- Needed: 4,000 a year, two per robot, one at each end, turned by half a turn.
- Job: holds two swivel casters and the frame above them. A jolt puts 300 N on each caster.
- Datum: robot's centre on the floor; y toward the robot's end, mm.
- Casters bolt up against z 84 with M5 on 38 × 44 about (±90, 154), and swivel within radius 48.
- Plates below, top at z 34, send M5 screws up at (±84, 52), (±106, 52), (±126, 52) and (±26, 209).
- Posts with M6 threads stand at (±156, 118).
- A battery 122 × 196 rises through the middle, its leads within x ±45 up to y 118.
- Floor sensors at (±54, 209), screws 11 to either side.
- At the circuit board's end the skirt screws on with M4 at (±26), z 60, plane y 196; inside radius 229. At the other end it is a sprung bumper, not fixed here, and comes 3 closer than that when pushed.
- One end carries a circuit board with M3 at (±65, 138), (±65, 182), (±104, 148), (-16, 155) and (0, 181), the other a motor driver on the first four of these and two bar holders with M4 at (±92, 99) and (±92, 109).
- Cables are tied down at (±80, 100).

A table with three legs leaves the casters free: two legs stand inboard at y 66 to 69, one at the nose. The nose leg is 116 wide, so its corner passes 50 mm from the swivel axis, against the 48 that the caster needs.

It is laser-cut from 3 mm S235, bent, and zinc plated. The frame above meets a jolt through its posts, 75 mm from the swivel axes. With the legs' help left out, 300 N bends the top, 94 wide across that line at the caster, to about 300 × 75 / 141 = 160 MPa; S235 yields at 235.

A notch in the inner edge lets battery and leads rise past. Pressed-in nuts take the casters, the feet and the skirt, and pressed-in standoffs take the board or the driver, because these screws come from one side only. Sensors and bar holders use threads cut in the sheet.

The piece carries the holes for both ends, so one blank and one bending program serve the whole robot.

The model, in build123d:

```python
"""Caster bridge. A three-legged stool over two casters, drawn at the rear; it also carries two posts, two drop sensors, and the power board, or the driver and the anti-roll bar."""

from build123d import *

SIDES = (1, -1)
CLEAR = {3: 3.4, 4: 4.5, 5: 5.5, 6: 6.6}
CLINCH_HOLE = {3: 4.2, 4: 5.4, 5: 6.4}
PLATE_R = 226.5
PLATE_Z = 30
PLATE_T = 4
PLATE_TOP = PLATE_Z + PLATE_T
CASTER_X = 90
CASTER_Y = 154
CASTER_H = 84
CASTER_HOLES = (38, 44)
BRIDGE_T = 3
POST_H = 100
POST_AT = (156, 118)
BRIDGE_TOP = CASTER_H + BRIDGE_T
BRIDGE_IN, BRIDGE_OUT, BRIDGE_FOOT, BRIDGE_LEG, BRIDGE_NOSE, BRIDGE_TOE = 66, 196, 22, (74, 134), 58, 72
LEAD_WAY = (45, 118)  # half width and reach of the notch that lets the battery's leads pass as it is lowered
DECK_Z = BRIDGE_TOP + POST_H
SKIRT_SCREWS = ((110, 190, DECK_Z - 19), (26, BRIDGE_OUT, 60))  # x, y of the seat, z
ROLL_BAR_Y = -120
ROLL_FORK_X = 92
ROLL_FORK_SCREWS = (11, 21)
BATTERY = (122, 196, 140)
BOTTOM_SCREWS, ROD_PLATE_SCREWS = ((84, 52), (26, 209)), ((106, 52), (126, 52))
BRIDGE_STANDOFFS = ((65, 138), (65, 182))
POWER_PROPS = [(-16, 155), (0, 181), (104, 148), (-104, 148)]  # further standoffs, beside the power board's plugs and fuses
DROP_AT, DROP_SCREWS, DROP_SIGHT = (54, -209), 22, 8
BRIDGE_TIES = {s: (s * 80, 100, 90) for s in SIDES}


def corners(w, h):
    return [(s * w / 2, t * h / 2) for t in SIDES for s in SIDES]


def paired(points):
    return [(s * x, y) for x, y in points for s in SIDES]


def around(centre, points):
    return [(centre[0] + x, centre[1] + y) for x, y in points]


FOOT_HOLES = paired(BOTTOM_SCREWS + ROD_PLATE_SCREWS)
BRIDGE_CASTER_HOLES = paired(around((CASTER_X, CASTER_Y), corners(*CASTER_HOLES)))
ROLL_FORK_HOLES = paired([(ROLL_FORK_X, ROLL_BAR_Y + y) for y in ROLL_FORK_SCREWS])
DROP_HOLES = paired([(DROP_AT[0] + s * DROP_SCREWS / 2, DROP_AT[1]) for s in SIDES])


def facing(y, way):
    """The upright plane at y that looks along way (1: to the rear), with the product's x and z as its axes up to a mirror."""
    return Plane((0, y, 0), x_dir=(-way, 0, 0), z_dir=(0, way, 0))


UP = (Align.CENTER, Align.CENTER, Align.MIN)


def bent(plane, points, t, width):
    """A strip bent at each inner point of its middle line, inner radius t, centred on the plane."""
    line = [Vector(p) for p in points]
    normals = [(b - a).normalized().cross(Vector(0, 0, t / 2)) for a, b in zip(line, line[1:])]
    steps = [normals[0], *((a + b) / (1 + a.dot(b) / a.dot(a)) for a, b in zip(normals, normals[1:])), normals[-1]]
    with BuildPart() as strip:
        with BuildSketch(plane) as section:
            Polygon(*[p + s for p, s in zip(line, steps)], *[p - s for p, s in zip(line, steps)][::-1], align=None)
            for before, corner, step in zip(line, line[1:-1], steps[1:]):
                inward = step if step.dot(before - corner) > 0 else -step
                fillet(section.vertices().sort_by_distance(corner + inward)[0], t)
                fillet(section.vertices().sort_by_distance(corner - inward)[0], 2 * t)
        extrude(amount=width / 2, both=True)
    return strip.part


def holes(plane, *patterns, reach=8):
    """Cutters for round holes through a wall at the plane; each pattern is a diameter and its places."""
    return [Solid.make_cylinder(d / 2, 2 * reach, Plane(plane.from_local_coords((*p, -reach)), z_dir=plane.z_dir)) for d, places in patterns
            for p in places]


def tie_slots(plane, ties, t):
    """Pairs of slots that leave a bar for a cable tie."""
    with BuildPart() as slots:
        with BuildSketch(plane):
            with Locations([Pos(x, y) * Rot(0, 0, way) for x, y, way in ties.values()]):
                with GridLocations(0, t + 5, 1, 2):
                    SlotOverall(t + 5, t)
        extrude(amount=8, both=True)
    return slots.part


def level(z):
    return Plane.XY.offset(z)


top, foot, t = BRIDGE_TOP - BRIDGE_T / 2, PLATE_TOP + BRIDGE_T / 2, BRIDGE_T
near, far, bay = BRIDGE_IN + 2 * t + 2, BRIDGE_OUT - 2 * t - 1, (BATTERY[0] / 2 + 5, BATTERY[1] / 2 + 5)
half = [LEAD_WAY, (LEAD_WAY[0], bay[1]), bay, (bay[0], near), (BRIDGE_LEG[1] + 6, near), (168, 104), (168, 140), (122, 183), (85, far)]
with BuildPart() as bridge:
    with BuildSketch(level(CASTER_H)) as plan:
        Polygon(*half, *[(-x, y) for x, y in half[::-1]], align=None)
        fillet(plan.vertices(), 4)
    extrude(amount=t)
    y = BRIDGE_IN + t / 2
    for side in SIDES:
        add(bent(Plane.YZ.offset(side * sum(BRIDGE_LEG) / 2), [(near + 5, top), (y, top), (y, foot), (BRIDGE_IN - BRIDGE_FOOT, foot)], t,
                 BRIDGE_LEG[1] - BRIDGE_LEG[0]))
    y = BRIDGE_OUT - t / 2
    add(bent(Plane.YZ, [(far - 5, top), (y, top), (y, foot), (BRIDGE_OUT + BRIDGE_FOOT, foot)], t, 2 * BRIDGE_NOSE))
    with BuildSketch(level(PLATE_TOP)):
        with Locations((0, BRIDGE_OUT + BRIDGE_FOOT)):
            Rectangle(2 * BRIDGE_TOE, BRIDGE_FOOT - 2 * t, align=(Align.CENTER, Align.MAX))
    extrude(amount=t)
    Cylinder(PLATE_R - 1, BRIDGE_TOP + 1, align=UP, mode=Mode.INTERSECT)
    patterns = [(CLINCH_HOLE[5], BRIDGE_CASTER_HOLES), (CLEAR[6], paired([POST_AT])), (CLINCH_HOLE[3], paired(BRIDGE_STANDOFFS) + POWER_PROPS)]
    add(holes(level(CASTER_H), *patterns), mode=Mode.SUBTRACT)
    add(holes(level(PLATE_TOP), (CLINCH_HOLE[5], FOOT_HOLES)), mode=Mode.SUBTRACT)
    add(holes(level(PLATE_TOP).rotated((0, 0, 180)), (3, DROP_HOLES), (DROP_SIGHT, paired([DROP_AT]))), mode=Mode.SUBTRACT)
    add(holes(level(CASTER_H).rotated((0, 0, 180)), (4, ROLL_FORK_HOLES)), mode=Mode.SUBTRACT)
    add(holes(facing(BRIDGE_OUT, -1), (CLINCH_HOLE[4], paired([SKIRT_SCREWS[1][::2]]))), mode=Mode.SUBTRACT)
    add(tie_slots(level(CASTER_H), BRIDGE_TIES, t), mode=Mode.SUBTRACT)

result = bridge.part
```
